Cables in a 5 mm bundle run through a robot joint inside this tube, which turns with the output and carries its angle to an encoder at the rear. With the stop in the output flange as datum, the flange grips from 0 to 6 mm in a 9 mm bore, by two M2 set screws at 1.6 mm, 90° apart, and an O-ring at about 4 mm; a 9 mm lip seal runs on the tube from 11.5 to 14.5 mm at up to 3,000 rpm relative speed; a motor shaft with a 9.5 mm bore surrounds it from 15.2 to 51.4 mm. An encoder hub with an 8 mm bore must stop at 54.9 mm, and an 8 × 12 × 3.5 bearing sits from 62.7 to 66.2 mm. The tube is fitted from the rear and carries only seal and bearing drag. Yearly need: 1,200.

The cable bundle sets the inside and the motor shaft the outside. A 6 mm bore leaves 1 mm for the bundle, and an 8.97 mm outside keeps 0.26 mm clear of the shaft, so the wall is just under 1.5 mm.

The seal's lip slides at π × 0.009 × 50 = 1.4 m/s, which would wear bare aluminium. The tube is therefore hard anodised. It is turned from drawn 7075-T6 tube, against a centre because it is 66.2 mm long and slender. This hard alloy also resists the points of the set screws, which bear on two milled flats about 0.2 mm deep, so any burr stays below the sliding diameter.

At 54.9 mm the outside steps down to 7.97 mm. The step stops the encoder hub, and the thinner end slides into the rear bearing. Chamfers of 0.3 mm at both ends help it through seal and O-ring and protect the cables. The flats lie behind the front chamfer, so their edges are deburred, and a thin fitting sleeve leads them through the seal.

The model, in CadQuery:

```python
"""Output tube. It goes in and comes out at the rear, with its encoder disc on.

Heights run to the rear from the output's front face; the stop in the flange is at z = 0.8."""

import cadquery as cq

SLIP = 0.03             # play on the diameter, taken off the tube's outside
LEAD_IN = 0.3
BORE_D = 6
SET_SCREWS = (0, 90)
FLAT_DEEP = 0.2
FLAT_L = 2
TUBE_D = 9
TUBE_END_D = 8
Z_TUBE, Z_TUBE_SCREW, Z_TUBE_END = 0.8, 2.4, 67
Z_LEDGE = 54
SENSOR_H = 1
SENSOR_GAP = 0.3
HUB_PROUD = 0.6
SENSOR_BOARD_T = 1
Z_SENSOR_TOP = Z_LEDGE + SENSOR_BOARD_T


def flats(r, z):
    """What is milled off a shaft for a pair of set screws."""
    cuts = cq.Workplane("XY")
    for angle in SET_SCREWS:
        cut = (
            cq.Workplane("XY")
            .box(1, r, FLAT_L, centered=(False, True, True))
            .translate((r, 0, z))
            .rotate((0, 0, 0), (0, 0, 1), angle)
        )
        cuts = cuts.add(cut)
    return cuts.combine()


Z_OUTPUT_DISC = Z_SENSOR_TOP + SENSOR_H + SENSOR_GAP
Z_TUBE_STEP = Z_OUTPUT_DISC - HUB_PROUD
TUBE_FLAT_R = TUBE_D / 2 - FLAT_DEEP

tube = (
    cq.Workplane("XY", origin=(0, 0, Z_TUBE))
    .circle((TUBE_D - SLIP) / 2)
    .extrude(Z_TUBE_STEP - Z_TUBE)
    .faces(">Z")
    .workplane()
    .circle((TUBE_END_D - SLIP) / 2)
    .extrude(Z_TUBE_END - Z_TUBE_STEP)
    .faces(">Z")
    .workplane()
    .hole(BORE_D)
    .faces("<Z or >Z")
    .edges()
    .chamfer(LEAD_IN)
    .cut(flats(TUBE_FLAT_R, Z_TUBE_SCREW))
)

result = tube
```
